Aft frame plate of a flooded tow body; it carries the tail. Datum: its front face. Angles are from starboard, counter-clockwise from astern.

- Four 6061 rails, 12.7 by 9.5 mm, end 2.5 mm behind the datum at radius 74.25 mm, every 90° from 0°; M5 threads in their ends.
- A housing's boss with its rubber sleeve, 96 mm across, enters from the front. A rubber pad, 106 mm across, presses there with about 1 kN. A 4 mm dowel enters 6.5 mm at radius 52.5 mm, 270°.
- Middle skin, 162.2 mm inside: it slides on the front 8.5 mm, or 10 mm when the sun has warmed it.
- Tail skin, 162 mm inside: eight M4 screws 20 mm back, every 45° from 22.5°. Its 15.6 mm round key, at radius 84 mm and 135°, fills the rear 20 mm.
- A 6 mm cable passes at radius 75 mm, 282°.
- Ballast discs, 40 mm across, on M8 studs at radius 58 mm, 225° and 315°.
- 125 N m bending; seawater.

The tail hangs on screws that must stay tight from a warm deck to a cold sea. The plate is therefore of the rails' own alloy: it grows with them and doesn't creep. The bending puts 125 N m / 148.5 mm = 0.84 kN on a rail's screw. The pad's 1 kN, shared by four screws, adds 0.25 kN. That makes 1.1 kN, against a preload of 4 kN.

It is turned to 161.4 mm outside and 96.2 mm inside, then milled. The 30 mm thickness gives the tail's screws and key their depth. Slots 12.8 mm wide and 2.5 mm deep locate the rails, so the screws needn't take shear; their heads are sunk 10 mm.

A solid ring would be needlessly heavy. An arc 24 mm wide is milled out over 225°, down to an 8 mm floor. The bottom stays solid for the two M8 threads, 18 mm deep, and the dowel's hole.

A 16 mm notch passes the cable, and a 16 mm round keyway lets the tail on one way only. The rims are chamfered 0.8 mm to lead in the skins.

The model, in CadQuery:

```python
"""Bulkhead. The aft one, which carries the tail. It is of the rails' alloy, so that their screws keep their preload from deck to sea: 4 kN each, against 1.1 kN at most."""

import math
import cadquery as cq

TAIL_ANGLES, TAIL_SCREW_EDGE = [22.5 + 45 * k for k in range(8)], 10
KEY_ANGLE, KEY_R, KEY_D = 135, 84, 16  # the tail goes on one way only
BULKHEAD_D = 161.4
BULKHEAD_T = 30
BULKHEAD_BORE = 96.2
BULKHEAD_EDGE = 0.8
SHELL_LAP = 10
RECESS_R, RECESS_W, RECESS_FROM, RECESS_SPAN, RECESS_FLOOR, RIM_DRILL = 56, 24, -22.5, 225, 8, 14  # the aft bulkhead is solid only at the bottom
JUMPER_ANGLE = 282
JUMPER_NOTCH_R = 78
JUMPER_NOTCH_D = 16
RAIL_R = 74.25
RAIL_ANGLES = (0, 90, 180, 270)
RAIL_SLOT, RAIL_SLOT_W, RAIL_SLOT_L, RAIL_SLOT_CORNER = 2.5, 12.8, 20, 3.5
RAIL_SCREW_SINK = 10
TRIM_R = 58
TRIM_ANGLES = (225, 315)
TRIM_THREAD = 18
CAP_DOWEL_R = 52.5
CAP_DOWEL_ANGLE = 270
PITCH, CLEAR = {4: 0.7, 8: 1.25}, {5: 5.5}
COUNTERBORE = {5: 9}
DOWEL_ROOM_D = 4.2
SHELL_THREAD = 10


def cos(angle):
    return math.cos(math.radians(angle))


def sin(angle):
    return math.sin(math.radians(angle))


def polar(radius, angle):
    return radius * cos(angle), radius * sin(angle)


def drilled(d, depth):
    """A blind hole that ends in the drill's point. It runs down from the origin."""
    return (
        cq.Workplane("XZ")
        .polyline([(0, 0), (d / 2, 0), (d / 2, -depth), (0, -depth - 0.3 * d)])
        .close()
        .revolve(360, (0, 0), (0, 1))
    )


def tap_drill_depth(m, depth):
    return depth + 3 * PITCH[m]


def tapped(m, depth, drill_depth, above=0):
    d = m - PITCH[m]
    return (
        cq.Workplane("XZ")
        .polyline([
            (0, above), (m / 2, above), (m / 2, -depth), (d / 2, -depth),
            (d / 2, -drill_depth), (0, -drill_depth - 0.3 * d),
        ])
        .close()
        .revolve(360, (0, 0), (0, 1))
    )


KEY_L = BULKHEAD_T - SHELL_LAP
DOWEL_ROOM = 9


def make_saddle():
    """The plate before its recess is milled: the seat of the housing, the slots that locate the rails, the cable's notch, the ballast studs' threads and the dowel's hole."""
    rail_slots = (
        cq.Workplane("XY")
        .polarArray(RAIL_R + 1, 0, 360, len(RAIL_ANGLES))
        .rect(RAIL_SLOT_L, RAIL_SLOT_W)
        .extrude(RAIL_SLOT)
        .edges("|Z")
        .fillet(RAIL_SLOT_CORNER)
    )
    saddle = (
        cq.Workplane("XY")
        .circle(BULKHEAD_D / 2)
        .circle(BULKHEAD_BORE / 2)
        .extrude(BULKHEAD_T)
        .edges("%CIRCLE")
        .chamfer(BULKHEAD_EDGE)
        .cut(rail_slots)
        .faces(">Z")
        .workplane(origin=(0, 0, BULKHEAD_T))
        .pushPoints([polar(JUMPER_NOTCH_R, JUMPER_ANGLE)])
        .hole(JUMPER_NOTCH_D)
    )
    trim_hole = tapped(8, TRIM_THREAD, tap_drill_depth(8, TRIM_THREAD))
    for angle in TRIM_ANGLES:
        saddle = saddle.cut(trim_hole.translate((*polar(TRIM_R, angle), BULKHEAD_T)))
    dowel_hole = drilled(DOWEL_ROOM_D, DOWEL_ROOM).rotate((0, 0, 0), (1, 0, 0), 180)
    return saddle.cut(dowel_hole.translate((*polar(CAP_DOWEL_R, CAP_DOWEL_ANGLE), 0)))


def bulkhead_recess():
    inner, outer = RECESS_R - RECESS_W / 2, RECESS_R + RECESS_W / 2
    middle, end = RECESS_FROM + RECESS_SPAN / 2, RECESS_FROM + RECESS_SPAN
    return (
        cq.Workplane("XY", origin=(0, 0, RECESS_FLOOR))
        .moveTo(*polar(outer, RECESS_FROM))
        .threePointArc(polar(outer, middle), polar(outer, end))
        .tangentArcPoint(polar(inner, end), relative=False)
        .threePointArc(polar(inner, middle), polar(inner, RECESS_FROM))
        .tangentArcPoint(polar(outer, RECESS_FROM), relative=False)
        .close()
        .extrude(BULKHEAD_T)
    )


bulkhead = (
    make_saddle()
    .cut(bulkhead_recess())
    .faces(">Z")
    .workplane(origin=(0, 0, BULKHEAD_T))
    .pushPoints([polar(RAIL_R, angle) for angle in RAIL_ANGLES])
    .cboreHole(CLEAR[5], COUNTERBORE[5], RAIL_SCREW_SINK)
    .faces(">Z")
    .workplane(origin=(0, 0, BULKHEAD_T))
    .pushPoints([polar(KEY_R, KEY_ANGLE)])
    .hole(KEY_D, KEY_L + 1)
)

tail_thread = (
    tapped(4, SHELL_THREAD, RIM_DRILL, above=1)
    .rotate((0, 0, 0), (0, 1, 0), 90)
    .translate((BULKHEAD_D / 2, 0, BULKHEAD_T - TAIL_SCREW_EDGE))
)
for angle in TAIL_ANGLES:
    bulkhead = bulkhead.cut(tail_thread.rotate((0, 0, 0), (0, 0, 1), angle))

result = bulkhead
```
